To soften the end of a foosball rod's stroke, a buffer rides on the 12 mm chromed rod between the outermost figure, whose shoulder has a 20 mm round end face (on the two goalkeepers' rods a stop ring, 21 mm across, takes the figure's place), and a plastic collar on the table's wall. The collar's flat boss is 28 mm across and stands 3.5 mm off the wall; in its middle is a 17.4 mm opening, where the 15.4 mm tips of a bearing may stand 0.1 mm proud and must not be hit. The buffer takes repeated knocks and a steady 150 N, has to stay put on the rod without a fastener, and must be under 20 mm long so that the figure still reaches a 30 mm ball lying against the wall; the need is 320,000 a year.

Natural rubber takes the repeated knocks and also grips the rod. The bore is 11.8 mm, 0.2 mm under the rod, so the piece stays where it is pushed.

It is 16 mm long, which leaves enough rubber to compress and keeps the figure close to the wall. The body is 26 mm across, wider than the figure's shoulder, so the shoulder is fully backed.

The end towards the wall steps down to a 23 mm nose, 3 mm long. A recess in it, 17 mm wide and 2 mm deep, clears the bearing's tips, so only the collar's boss is struck. The contact ring of about 108 mm² carries 150 N at 1.4 MPa.

The shape is a simple turned form, pressed and cured from a weighed charge of rubber, with one pin for the bore. The edges have 1 mm radii.

The part in CadQuery (millimetres):

```python
"""Bumper."""

import cadquery as cq

ROD_D = 12
BUMPER_D, BUMPER_L, BUMPER_NOSE, BUMPER_CUP_D, BUMPER_CUP = 26, 16, 3, 17, 2
BUMPER_BORE = ROD_D - 0.2

nose = cq.Workplane("XY").circle(BUMPER_D / 2 - 1.5).extrude(BUMPER_L)

bumper = (
    cq.Workplane("XY")
    .circle(BUMPER_D / 2)
    .extrude(BUMPER_L - BUMPER_NOSE)
    .edges("%CIRCLE")
    .fillet(1)
    .union(nose)
    .faces(">Z")
    .edges()
    .fillet(1)
    .faces(">Z")
    .workplane(origin=(0, 0, BUMPER_L))
    .cboreHole(BUMPER_BORE, BUMPER_CUP_D, BUMPER_CUP)
)

result = bumper
```
